A wet cleaning disc hangs on the lower end of this shaft and a worm wheel drives it. Heights are from the pane.

From below: the disc's steel hub fills z = 7.5 to 15, with a bore of 7.99 mm and flats 5.56 mm apart. It must be clamped upward against the shaft by an M3 x 8 screw and a 0.8 mm washer. A sintered bush spans z = 19 to 27, another z = 38 to 46; both have an 8 mm bore that closes by a hundredth at most when pressed in, for their seats are glass-filled nylon and give way first. The wheel, bore 8.42 mm, occupies z = 27.5 to 35.5 and rests on a 0.5 mm washer. A second such washer lies under the upper bush, and total end play should be 0.3 mm.

Torque peaks at 2 N m, and the working speed is 70 rpm. A hand and the suction together press the robot toward the pane with up to 200 N on this shaft; a hand pulls it away with 70 N. We need 100,000 a year.

Water and cleaner reach the lower end, so the shaft is stainless 303, which also machines freely. It is turned from bar, its flats are milled, and both journals are ground in one holding so that they share an axis. They are 7.93 mm, which leaves 0.06 to 0.07 mm of clearance in the pressed bushes: a loose running fit, which 70 rpm allows.

A collar 11 mm across and 1.7 mm thick sits above the wheel. It takes thrust both ways: from the upper washer when the robot is pressed on, and from the wheel's face when it is pulled off. With the washer it leaves the 0.3 mm play. Below it an 8.5 mm knurl with a lead-in grips the wheel.

Two flats 5.5 mm apart end in a shoulder at z = 15. The shaft stops at z = 8, so the screw clamps the hub to the shoulder and not the washer to the shaft. Even counted as a 5.5 mm square, the section sees about 60 MPa in torsion.

The model, in FreeCAD:

```python
"""Output shaft."""

import FreeCAD as App
import Part
from FreeCAD import Vector

WORM_Z = 31.5
WHEEL_W = 8
WHEEL_Z = WORM_Z - WHEEL_W / 2
SHAFT_D, SHAFT_Z, SHAFT_TOP, FLATS, FLATS_Z, KNURL_D, SHAFT_COLLAR_D, SHAFT_COLLAR_T = 7.93, 8, 45.5, 5.5, 15, 8.5, 11, 1.7
SHAFT_THREAD, SHAFT_THREAD_L, SHAFT_TAP_DRILL, SHAFT_DRILL_L = 3, 7.5, 2.5, 9.5  # M3
COLLAR_TOP, KNURL_Z, KNURL_LEAD_IN, SHAFT_CHAMFER = WHEEL_Z + WHEEL_W + SHAFT_COLLAR_T, WHEEL_Z + 0.9, 0.6, 0.5

r, seat, collar, collar_z = SHAFT_D / 2, KNURL_D / 2, SHAFT_COLLAR_D / 2, WHEEL_Z + WHEEL_W
point, edge = SHAFT_Z + SHAFT_DRILL_L, SHAFT_CHAMFER
points = [
    (SHAFT_THREAD / 2, SHAFT_Z + 0.3), (SHAFT_THREAD / 2 + 0.3, SHAFT_Z), (r - edge, SHAFT_Z), (r, SHAFT_Z + edge),
    (r, KNURL_Z - KNURL_LEAD_IN), (seat, KNURL_Z), (seat, collar_z), (collar, collar_z),
    (collar, COLLAR_TOP), (r, COLLAR_TOP), (r, SHAFT_TOP - edge), (r - edge, SHAFT_TOP), (0, SHAFT_TOP),
    (0, point + 0.3 * SHAFT_TAP_DRILL), (SHAFT_TAP_DRILL / 2, point),
    (SHAFT_TAP_DRILL / 2, SHAFT_Z + SHAFT_THREAD_L), (SHAFT_THREAD / 2, SHAFT_Z + SHAFT_THREAD_L),
]
profile = Part.Face(Part.makePolygon([Vector(x, 0, z) for x, z in points + points[:1]]))
shaft = Part.makeSolid(profile.revolve(Vector(0, 0, 0), Vector(0, 0, 1), 360))

# two flats drive the disc
for y in (FLATS / 2, -FLATS / 2 - 4):
    shaft = shaft.cut(Part.makeBox(10, 4, FLATS_Z - SHAFT_Z, Vector(-5, y, SHAFT_Z)))

result = shaft
Part.show(result)
```
